This is the car-side half of a right-hand mecanum wheel, 64 mm across. It holds nine roller pins upright while the other half is fitted.

Datum: wheel's middle plane and axis, +z toward the car.
- Rollers: every 40°, 26.2 mm from the axis, at 45°. The one on +x rises toward +y.
- Roller bodies end 13.5 mm from their middles. Their 2 mm steel pins end at 15.75.
- The outer half meets this one at z = 0. It has three 3 mm dowels, 4.5 long, at radius 12 and 60°, 180°, 300°. Three 2.2 mm tapping screws at 0°, 120°, 240° reach z = 6.5.
- A hexagon 7.4 mm across flats passes through the middle. Its 10 mm flange starts at z = 1.8.
- The gearmotor reaches in to z = 10.8 within radius 17.3, and its 14.3 mm boss to z = 3.4.

Stay within radius 31.5 and z = 16. A roller pushes with up to 3.1 N across its pin and 2.2 N along it. 10,000 a year.

Nine slanted holes would need nine slides. I give each pin a seat that opens along the axle instead, so one straight pull forms them all. The seats are 1.94 mm wide and grip the 2 mm pins, which then stand by themselves.

Each pin has its own lug. The lug's face is 13.75 mm from the roller's middle, which leaves 0.25 mm of end play and 2 mm of pin in the lug, 1.5 mm of it gripped behind the lead-in. The rim is folded like a saw blade from lug to lug and hollowed behind, so walls stay thin. Its crests reach about 30.6 mm, inside the rolling circle.

A drum 38.8 mm across with a 1.3 mm wall joins the rim to a 1.5 mm web. Its mouth clears the gearmotor by about 0.8 mm. Three bosses 7.2 mm high take the screws. Between them are 3.15 mm dowel holes, and in the middle a hexagon with 0.1 mm of play.

ABS is stiff enough for these few newtons and moulds such folds cleanly.

The model, in build123d:

```python
"""Right inner hub."""

from functools import cache
from math import atan2, cos, degrees, dist, radians, sin, sqrt, tan
from build123d import *

ON_BASE = (Align.CENTER, Align.CENTER, Align.MIN)
DRAFT, FINE_DRAFT = 1.0, 0.6
PITCH = 8.0
BEAM_W = 7.8
WHEEL_D, WHEEL_W, TRACK = 64.0, 29.0, 96.0
MOTOR_X = 8.6
LEAD_IN = 0.3
GEAR_Z = (15.45, 16.75, 18.35, 20.8)  # underside of each gear in the gearmotor
GEAR_FACE = (0.9, 1.2, 2.0, 4.4)
KNOCK_GAP = 0.2
GEAR_TOP = GEAR_Z[3] + GEAR_FACE[3]
CLUTCH_L = 7.6
CLUTCH_TOP = GEAR_TOP + CLUTCH_L
THRUST_COLLAR_H = 0.3
SHAFT_END_PLAY = 0.1
JOURNAL_L = 2.8
DOME_Z = CLUTCH_TOP + THRUST_COLLAR_H + SHAFT_END_PLAY
NOSE_TOP = DOME_Z + JOURNAL_L
CROSS_Z = NOSE_TOP + KNOCK_GAP
WHEEL_CLEAR_D = 1.6
ROLLERS, ROLLER_ANGLE = 9, 45.0
ROLLER_D = 11.6
ROLLER_R = (WHEEL_D - ROLLER_D) / 2
CORE_L = 27.0
ROLLER_PIN_D, ROLLER_PIN_L, SEAT_END_PLAY = 2.0, 31.5, 0.15
SEAT_PRESS, SEAT_PLAY, SEAT_LEAD = 0.06, 0.12, 0.5  # the inner half grips each pin, the outer half is funnelled onto them
LUG_FACE, LUG_T = CORE_L / 2 + 0.25, 3.8  # along the roller
RIM_T, RAMP_T = 1.9, 1.8
RIM_LUG = [(14.5, 28.2), (18.5, 30.5), (24.0, 30.6)]  # angle, radius: the arc over one lug
RIM_FALL = [(44.0, 27.6), (52.0, 27.3)]  # and on to the next
RIM_DRAFT, RIM_FACE_R, RIM_SHOULDER = 3.0, 26.6, (30.6, 10.0)
RAMP_TURN, RAMP_ANGLE, RAMP_FOOT, RAMP_FLOOR_R, RAMP_FLOOR_LEAN = 37.5, 31.0, 5.0, 20.0, 8.0
DRUM_D, DRUM_WALL, WEB_T = 38.8, 1.3, 1.5
HUB_SCREWS = 3
HUB_SCREW_R = 12.0
HUB_BOSS_D, HUB_BOSS_H, HUB_PILOT_D, HUB_CLEAR_D = 4.8, 7.2, 1.75, 2.5
HUB_DOWEL_D, HUB_DOWEL_L, HUB_DOWEL_PLAY = 3.0, 4.5, 0.15  # the dowels meet the inner half before the seats meet the pins
HEX_AF, HEX_PLAY, HUB_SOCKET_D = 7.4, 0.1, 11.2
COUPLING_L = 8.6
COUPLING_FLANGE_T = 1.4
HEX_L = COUPLING_L - COUPLING_FLANGE_T
WHEEL_Z = TRACK / 2 - MOTOR_X  # the wheel's middle, along the motor's shaft
HUB_SOCKET_L = CROSS_Z + COUPLING_L - WHEEL_Z  # depth of the outer half's socket, down to the hexagon's end


def lean(depth, draft=FINE_DRAFT):
    """How far a drafted wall leans over its depth."""
    return depth * tan(radians(draft))


def turned(profile):
    """A body of revolution about z through the points (radius, z)."""
    with BuildPart() as body:
        with BuildSketch(Plane.XZ):
            with BuildLine():
                Polyline(profile, close=True)
            make_face()
        revolve(axis=Axis.Z)
    return body.part


def outline(points):
    """A flat face within the points."""
    with BuildSketch() as sketch:
        with BuildLine():
            Polyline(points, close=True)
        make_face()
    face = sketch.face()
    return face if face.normal_at().Z > 0 else -face


def run_outline(a, b, width=BEAM_W):
    """The outline of a slot with round ends about a and b."""
    with BuildSketch() as sketch:
        with Locations(((a[0] + b[0]) / 2, (a[1] + b[1]) / 2)):
            SlotCenterToCenter(dist(a, b), width, rotation=degrees(atan2(b[1] - a[1], b[0] - a[0])))
    return sketch.face()


def dowel(d, length):
    return turned([(0, 0), (d / 2, 0), (d / 2 - lean(length), length - LEAD_IN), (d / 2 - LEAD_IN, length), (0, length)])


def roller_place(hand, k=0):
    """The middle of roller k in the wheel, z along the roller; hand is 1 for a right-hand wheel."""
    return Rot(0, 0, k * 360 / ROLLERS) * Pos(ROLLER_R, 0, 0) * Rot(-hand * ROLLER_ANGLE, 0, 0)


def hub_tooth(lug=0.0, ramp=0.0, floor=None):
    """The fold of a right-hand rim that carries roller 0: behind the lug's face and above the ramp, each set back as given."""
    under, turn, slope = WHEEL_W / 2 - RIM_T, radians(RAMP_TURN), radians(RAMP_ANGLE)
    out, along = Vector(cos(turn), sin(turn), 0), Vector(-sin(turn), cos(turn), 0)
    normal = Vector(0, 0, cos(slope)) - along * sin(slope)
    with BuildPart() as tooth:
        with Locations(Rot(0, 0, RAMP_TURN) * Pos(DRUM_D / 2 - DRUM_WALL / 2, 0, 0)):
            Box(WHEEL_D / 2 - DRUM_D / 2 + 2, WHEEL_D / 2, WHEEL_W / 2, align=(Align.MIN, Align.CENTER, Align.MIN))
        split(bisect_by=Plane(roller_place(1)).offset(LUG_FACE + lug))
        split(bisect_by=Plane(along * RAMP_FOOT + (0, 0, under), z_dir=normal).offset(ramp))
        if floor:
            split(bisect_by=Plane(out * floor + (0, 0, WHEEL_W / 2), z_dir=out + (0, 0, lean(1, RAMP_FLOOR_LEAN))))
    return tooth.part


def rim_outline(inset):
    """The rim seen along the axle: a round crest over each lug, and a long fall to the next."""

    def spots(rows, k):
        return [Vector(r - inset, 0).rotate(Axis.Z, angle + k * 360 / ROLLERS) for angle, r in rows]

    with BuildSketch() as sketch:
        with BuildLine():
            for k in range(ROLLERS):
                crest = ThreePointArc(*spots(RIM_LUG, k))
                Polyline(crest @ 1, *spots(RIM_FALL, k), spots(RIM_LUG, k + 1)[0])
        make_face()
    return sketch.face()


def pin_seat(d):
    """The room of one roller pin's end, the way in for it along the axle, and a funnel round both."""
    end, face = ROLLER_PIN_L / 2 + SEAT_END_PLAY, Plane(roller_place(1)).offset(LUG_FACE)
    with BuildPart() as seat:
        with Locations(roller_place(1)):
            Cylinder(d / 2, end, align=ON_BASE)
        with BuildSketch(Plane.YZ.offset(ROLLER_R)):
            tip, wide = end / sqrt(2), d / 2 / sqrt(2)
            add(outline([(0, 0), (tip + wide + 0.15, 0), (tip + wide, tip - wide), (tip, tip)]))
        extrude(amount=d / 2 + 0.002, both=True)
        with BuildSketch(face.offset(-SEAT_LEAD)):
            add(run_outline((0, 0), (0, end - LUG_FACE + d / 4), d + 4 * SEAT_LEAD))
        extrude(amount=2.4 * SEAT_LEAD, taper=45)
        split(bisect_by=face.offset(-SEAT_LEAD / 2))
    return seat.part


@cache
def hub_rim(seat_d):
    """The folded, saw-toothed rim and the drum of a right-hand half, with the open seats of the pins."""
    top, under, drum = WHEEL_W / 2, WHEEL_W / 2 - RIM_T, DRUM_D / 2
    foot = drum - lean(top, DRAFT)
    with BuildPart() as rim:
        with Locations((0, 0, under)):
            Cylinder(WHEEL_D / 2, RIM_T, align=ON_BASE)
        with PolarLocations(0, ROLLERS):
            add(hub_tooth())
        for z in (top / 4, top + 1):
            with BuildSketch(Plane.XY.offset(z)):
                add(rim_outline(lean(z - top / 2, RIM_DRAFT)))
        loft(ruled=True, mode=Mode.INTERSECT)
        with BuildSketch(Plane.XZ):  # the lugs fall away toward the wheel's face
            with BuildLine():
                shoulder = RadiusArc((RIM_FACE_R, top), RIM_SHOULDER, PITCH)
                Polyline(shoulder @ 1, (WHEEL_D / 2, top / 2), (WHEEL_D / 2, top + 1), (RIM_FACE_R - 2, top + 1), shoulder @ 0)
            make_face()
        revolve(axis=Axis.Z, mode=Mode.SUBTRACT)
        Cone(foot, drum, top, align=ON_BASE)
        with PolarLocations(0, ROLLERS):
            add(hub_tooth(LUG_T, RAMP_T, RAMP_FLOOR_R), mode=Mode.SUBTRACT)
            add(pin_seat(seat_d), mode=Mode.SUBTRACT)
        with Locations((0, 0, WEB_T)):
            Cone(foot - DRUM_WALL, drum - DRUM_WALL, top - WEB_T, align=ON_BASE, mode=Mode.SUBTRACT)
    return rim.part


hand = 1
inner = True

with BuildPart() as half:
    add(hub_rim(ROLLER_PIN_D + (-SEAT_PRESS if inner else SEAT_PLAY)))
    if hand < 0:
        mirror(about=Plane.XZ, mode=Mode.REPLACE)
    if inner:
        with PolarLocations(HUB_SCREW_R, HUB_SCREWS):
            Cone(HUB_BOSS_D / 2 + 0.1, HUB_BOSS_D / 2, HUB_BOSS_H, align=ON_BASE)
            Cone(HUB_PILOT_D / 2 + lean(HUB_BOSS_H / 2), HUB_PILOT_D / 2 - lean(HUB_BOSS_H / 2), HUB_BOSS_H, align=ON_BASE, mode=Mode.SUBTRACT)
        with PolarLocations(HUB_SCREW_R, HUB_SCREWS, start_angle=180):
            Hole((HUB_DOWEL_D + HUB_DOWEL_PLAY) / 2)
        with BuildSketch():
            RegularPolygon((HEX_AF + HEX_PLAY) / 2, 6, major_radius=False)
        extrude(amount=WEB_T, mode=Mode.SUBTRACT)
        with Locations((0, 0, WEB_T / 2)):
            Cone(HEX_AF / 2, HEX_AF / 2 + 0.7, WEB_T / 2, align=ON_BASE, mode=Mode.SUBTRACT)
    else:
        Cone(HUB_SOCKET_D / 2 + 0.15, HUB_SOCKET_D / 2, HUB_SOCKET_L + WEB_T, align=ON_BASE)
        with BuildSketch():
            RegularPolygon((HEX_AF + HEX_PLAY) / 2 - lean(HEX_L - HUB_SOCKET_L), 6, major_radius=False)
        extrude(amount=HUB_SOCKET_L, taper=FINE_DRAFT, mode=Mode.SUBTRACT)
        Hole(WHEEL_CLEAR_D / 2)
        with Locations(Rot(180, 0, 0)):
            with PolarLocations(HUB_SCREW_R, HUB_SCREWS, start_angle=180):
                add(dowel(HUB_DOWEL_D, HUB_DOWEL_L))
        with PolarLocations(HUB_SCREW_R, HUB_SCREWS):
            Hole(HUB_CLEAR_D / 2)

result = half.part
```
